- Stops things from lying on a seat's beam where it enters a wall, so that the rising seat can't trap them.
- Datum: the beam's top face, at the middle of the front of the post that carries it. Beam and post move together, 140 mm up and down.
- The beam is 60 mm wide and leaves the post 28° to the left of square, seen from the front. Its edges are rounded by 8 mm.
- The beam is welded to the post's front, with a bead of about 4 mm in the corner. The guard is glued to the post's front once the panel is on.
- A fixed panel, 2 mm thick, stands 6 mm in front of the post. Its slot runs from 44 mm left to 36 mm right of the datum.
- With the seat at the top, the slot's upper edge is 200 mm above the beam. At least 40 mm must stay free under that edge for fingers.
- Hand and shoe knocks only; indoors.
- 120 a year.

Anything resting on the beam beside the panel must slide off before the slot's edge reaches it. So the guard is a steep wedge: 150 mm high at the post and running out 100 mm in front of it. At the top of the lift 50 mm stays free for fingers.

The crest is flat for 8 mm, so the wedge has its full height right through the panel's thickness. Its sides follow the beam's 28° and its 60 mm width, which leaves 5 to 7 mm to each side of the slot.

With some draft the shape would draw straight down from a mould, but one 150 mm deep is dear for 120 a year. Nylon powder printing builds it without one. It is a shell, open underneath, with 2.5 mm sides. The slope thickens toward the crest, where knocks land. The sides end over the beam's rounded edges and leave a slit there, up to 8 mm high, or 14 mm behind the panel, in which nothing moves.

The weld between beam and post fills the corner under the guard's lower rear edge. A square edge would meet it and keep the guard about 4 mm off the face that it is glued to. So that edge has a notch 6 mm high and 6 mm deep, right across the back and both sides, which clears the bead by 2 mm and ends at the panel's rear face. The guard stands on the beam with its front edge only; the glue holds its back.

The model, in build123d:

```python
"""Beam guard. A steep wedge on the beam: it stands in the panel's slot at every height of the seat, so that nothing can lie across the beam under the panel's edge."""

from math import acos, sin, tan
from build123d import *

X = Vector(1, 0, 0)
CUT = Mode.SUBTRACT


def outline(points):
    """A face from corners (u, v) or (u, v, radius)."""
    ends = []
    for before, corner, after in zip(points[-1:] + points[:-1], points, points[1:] + points[:1]):
        p = Vector(corner[:2])
        if len(corner) == 2 or not corner[2]:
            ends.append((p, None, p))
            continue
        a, b = (Vector(before[:2]) - p).normalized(), (Vector(after[:2]) - p).normalized()
        half, r = acos(a.dot(b)) / 2, corner[2]
        ends.append((p + a * (r / tan(half)), p + (a + b).normalized() * (r / sin(half) - r), p + b * (r / tan(half))))
    edges = []
    for (start, middle, end), following in zip(ends, ends[1:] + ends[:1]):
        if middle is not None:
            edges.append(Edge.make_three_point_arc(start, middle, end))
        if (following[0] - end).length > 1e-6:
            edges.append(Edge.make_line(end, following[0]))
    return Face(Wire(edges))


BEAM_ANGLE = 28
BEAM_W = 60
WEDGE_L = 100
WEDGE_H = 150
WEDGE_WALL = 2.5
WELD_ROOM = 6  # height and depth of the notch over the weld between beam and post

with BuildPart() as p:
    for wall, mode in ((0, Mode.ADD), (WEDGE_WALL, CUT)):
        slope = Plane.YZ.offset(-150) * outline([(-wall, 0), (-wall, WEDGE_H - 5 * wall), (-8, WEDGE_H - 5 * wall), (1.2 * wall - WEDGE_L, 0)])
        add(Solid.extrude(slope, X * 300) & Rot(0, 0, -BEAM_ANGLE) * Solid.make_box(BEAM_W - 2 * wall, 400, WEDGE_H, Plane((wall - BEAM_W / 2, -200, 0))), mode=mode)
    add(Solid.make_box(300, 2 * WELD_ROOM, 2 * WELD_ROOM, Plane((-150, -WELD_ROOM, -WELD_ROOM))), mode=CUT)

result = p.part
```
